- Carries a driver's steering torque from a universal joint down to a pinion. Upright; 300 a year.
- Heights are from the floor of a recess in the pinion's underside. The recess, 26 mm wide and 7 deep, is free for whatever holds the pinion on.
- Pinion: 20 mm bore from 0 to 33 mm, keyway for a 6 x 6 key.
- Two plain bushes, 20 mm bore. The lower one's flange begins at 33.5 mm; the upper one's top face is at 102.5.
- Joint: 20 mm bore from 107 mm to its closed end at 137, same keyway, on the same side.
- The shaft, with all that is on it, must hang from the upper bush.
- Torque: 68 N m, both ways. Damp surroundings.

All three neighbours have 20 mm bores, so bright C45 bar of that size needs little more than facing to 137 mm and chamfers that protect the bushes on entry.

Two 20 mm long keyways, 3.5 mm deep, lie on one side, each centred 15 mm from its end, so both keys sit wholly inside their hubs. The circle left under a keyway is 16.5 mm across: 68,000 / 880 = 77 MPa in shear, slightly more at the lower end, which is also tapped. C45 carries that easily.

A groove 19 mm in diameter and 1.3 wide starts at 102.5 mm. Its circlip rests on the upper bush and carries the weight. The lower end is tapped M8, 18 mm deep, for a screw and washer that sit in the pinion's recess and stop it from dropping. Zinc plating keeps off rust.

The model, in build123d:

```python
"""Pinion shaft."""

from build123d import *

MEMBER = (40, 60, 3)
UPPER_TOP = 466
UPPER_Z = UPPER_TOP - MEMBER[1]
PINION_H = 40
SHAFT_D = 20
KEY_W = 6
KEY_L = 20
KEY_FLOOR = 6.5
HOUSING_BELOW = 20
HOUSING_ABOVE = 46
PINION_Z = UPPER_Z - HOUSING_BELOW - 2 - PINION_H
RECESS = 7
CIRCLIP = (19, 24.2, 1.2)
YOKE_L, YOKE_BORE_L = 55, 30
CROSS_Z = UPPER_Z + HOUSING_ABOVE + 6 + YOKE_L
SHAFT_START = YOKE_L - YOKE_BORE_L
PINION_SHAFT_L = CROSS_Z - SHAFT_START - PINION_Z - RECESS
KEY_FROM_END = 15
SHAFT_GROOVE = [UPPER_Z + HOUSING_ABOVE + 1.5 + w - PINION_Z - RECESS for w in (0, CIRCLIP[2] + 0.1)]  # the pinion shaft hangs on a circlip over its upper bush
CUT = Mode.SUBTRACT


def outline(points, r=0):
    """A polygon with rounded corners; a third number is that corner's own radius."""
    turning = sum(a[0] * b[1] - b[0] * a[1] for a, b in zip(points, [*points[1:], points[0]]))
    with BuildSketch() as shape:
        Polygon(*[p[:2] for p in points[::1 if turning > 0 else -1]], align=None)
        for p in points:
            if radius := p[2] if len(p) > 2 else r:
                fillet(shape.vertices().sort_by_distance((*p[:2], 0))[0], radius)
    return shape.sketch


def turned(profile):
    """A solid of revolution about z from (radius, z) points."""
    with BuildPart() as part:
        with BuildSketch(Plane.XZ):
            add(outline(profile))
        revolve(axis=Axis.Z)
    return part.part


def sleeve(bore, d, length):
    return turned([(bore / 2, 0), (d / 2, 0), (d / 2, length), (bore / 2, length)])


def tapped_end(z, way):
    """Profile of a blind M8 hole, from its mouth to the axis."""
    return [(4, z), (4, z + way * 18), (3.4, z + way * 18), (3.4, z + way * 22), (0, z + way * 24)]


def keyway(z):
    """For a 6 x 6 x 20 key on the +x side of a 20 mm shaft."""
    with BuildPart() as way:
        with BuildSketch(Plane.YZ.offset(KEY_FLOOR)):
            with Locations((0, z)):
                SlotOverall(KEY_L, KEY_W, rotation=90)
        extrude(amount=KEY_W)
    return way.part


def keyed_shaft(length, second_key, end):
    r = SHAFT_D / 2
    with BuildPart() as shaft:
        add(turned([(0, 0), (r - 1, 0), (r, 1), (r, length - 1), (r - 1, length), *end]))
        add([keyway(KEY_FROM_END), keyway(second_key)], mode=CUT)
    return shaft.part


low, high = SHAFT_GROOVE
with BuildPart() as shaft:
    add(keyed_shaft(PINION_SHAFT_L, PINION_SHAFT_L - KEY_FROM_END, [(0, PINION_SHAFT_L)]))
    add(turned([(0, 0), *tapped_end(0, 1)]), mode=CUT)
    add(Pos(0, 0, low) * sleeve(CIRCLIP[0], SHAFT_D + 2, high - low), mode=CUT)

result = shaft.part
```
